Loose steel balls transmit the stop force in a swivel drive. They roll in a U-shaped race, a half ring on the +Y side with two straight legs toward −Y, whose open side faces a soft aluminium housing, and something must protect that housing.

- Datum: the housing's flat face, z 0, and the swivel axis.
- Balls Ø6.5, centres on a radius of 21.
- A hardened track, Ø52 outside and Ø35.7 inside, is pressed against the cover by an O-ring.
- A turning lug passes at z 0.95 and must stay clear.
- The surrounding bore is Ø52.
- A Ø3 dowel passes through at (0, −22) into the track, which is solid there, between the race's legs.
- The balls push along the race, with little force on the cover.
- Quantity: 500 a year.

With under 1 mm between housing and lug, a machined and hardened plate is out of proportion. Spring strip is already hard and flat, and a laser cuts it without tooling.

At 0.4 mm thick the cover leaves 0.55 mm below the lug. It lies flat on the housing and the track clamps it, so it need not be stiff.

The outside is Ø51.4, which drops into the Ø52 bore. The inside is Ø36.9, a little larger than the track's bore, so no edge stands out there. Ball contact at radius 21 is still 2.5 mm from the inner edge.

The dowel hole is Ø3.6. The dowel aligns the track with the housing; the cover only has to let it pass.

The model, in build123d:

```python
"""Race cover. Hard strip that keeps the balls off the vane housing."""

from build123d import *

DOWEL_D = 3
TRACK_D = 52
TRACK_BORE = 35.7
TRACK_DOWEL = (0, -22)
RACE_COVER_T = 0.4
COVER_PLAY = 0.3
ON_BASE = (Align.CENTER, Align.CENTER, Align.MIN)

with BuildPart() as cover:
    Cylinder(TRACK_D / 2 - COVER_PLAY, RACE_COVER_T, align=ON_BASE)
    Hole(TRACK_BORE / 2 + 2 * COVER_PLAY)
    with Locations(TRACK_DOWEL):
        Hole(DOWEL_D / 2 + COVER_PLAY)

result = cover.part
```
